A robot's hand turns about the forearm. Design the shaft that joins the hand to its gear and bearing. There are two in a robot, ten a year.

Heights are from the lower face of the bearing, downward negative.
- Bearing: 20 mm bore, 8 mm high, inner ring 26 mm across.
- Gear, resting on that ring: a 20.04 mm recess, 1.5 mm deep; three 3.4 mm holes on a 13 mm circle; a 3.1 mm dowel hole 6.5 mm from the axis, opposite one of them.
- Fixed cover: from 0 to −3, with a 31 mm hole.
- Hand: its socket is 16.3 mm across, runs from −13 to −41, and has a cross hole for one M4 screw at −27, from one side.

The wrist drive peaks at 2 N m. Hand and baton weigh 0.6 kg together. The hand must come off with one tool.

All the fits are round and on one axis, so this is a lathe part: aluminium 6061-T6 from 28 mm bar, turned in two set-ups, then tapped and reamed in a jig and painted.

A 26 mm collar, 4 mm high, supports the bearing's inner ring from below. The 20 mm journal goes through the ring and stops at 9.3 mm, 0.2 mm short of the gear's recess floor. The gear's three M3 screws therefore pull ring, collar and gear together without play. A 3 mm dowel, pressed in beside them, carries torque if they slip.

Below the collar a 16 mm stub fills the hand's socket down to −41, with a 1 mm chamfer to start it. With the arm level, the hand's weight bears on this length, and not on the screw. The M4 thread runs right across the stub at −27.

The screw turns the hand, and holds 6 N of hand and baton when the arm hangs. The turning governs: 2 N m at an 8 mm radius is 250 N, or 28 MPa of shear over an M4's 8.8 mm².

The model, in CadQuery:

```python
"""Wrist spindle."""

import cadquery as cq

THREAD = {3: 0.5, 4: 0.7, 5: 0.8, 6: 1.0, 8: 1.25}  # ISO coarse pitches
CROSSED = (20, 36, 8, 26)
TIGHT = 0.01
END_T = 3
GEAR_PILOT = 1.5
GEAR_BOLTS = 13
DOWEL_D, DOWEL_L = 3, 10  # drives the spindle from its gear
STUB_D = 16
STUB_L = 38
HAND_SCREW = -24


def tapped(body, size, depth):
    """A blind thread, drilled three pitches deeper."""
    pitch = THREAD[size]
    return body.cboreHole(size - pitch, size, depth, depth + 3 * pitch)


SPINDLE_TOP = CROSSED[2] + GEAR_PILOT - 0.2  # heights are measured from the bearing's lower face


def spindle_profile(shank, step, end):
    r, collar = CROSSED[0] / 2, CROSSED[3] / 2
    return [(0, end), (shank / 2 - 1, end), (shank / 2, end + 1), (shank / 2, step), (collar, step), (collar, 0), (r, 0), (r, SPINDLE_TOP - 0.4), (r - 0.4, SPINDLE_TOP), (0, SPINDLE_TOP)]


WRIST_SPINDLE = spindle_profile(STUB_D, -END_T - 1, -END_T - STUB_L)


def gear_holes(body):
    body = tapped(body.faces(">Z").workplane(origin=(0, 0, 0)).polarArray(GEAR_BOLTS / 2, 0, 360, 3), 3, 7)
    return (
        body.faces(">Z")
        .workplane(origin=(0, 0, 0))
        .pushPoints([(-GEAR_BOLTS / 2, 0)])
        .hole(DOWEL_D - TIGHT, DOWEL_L / 2 + 2)
    )


spindle = cq.Workplane("XZ").polyline(WRIST_SPINDLE).close().revolve(360, (0, 0), (0, 1))
spindle = gear_holes(spindle)
hand_screw = cq.Workplane("YZ", origin=(0, 0, HAND_SCREW - END_T)).circle(4 / 2).extrude(STUB_D, both=True)

result = spindle.cut(hand_screw)
```
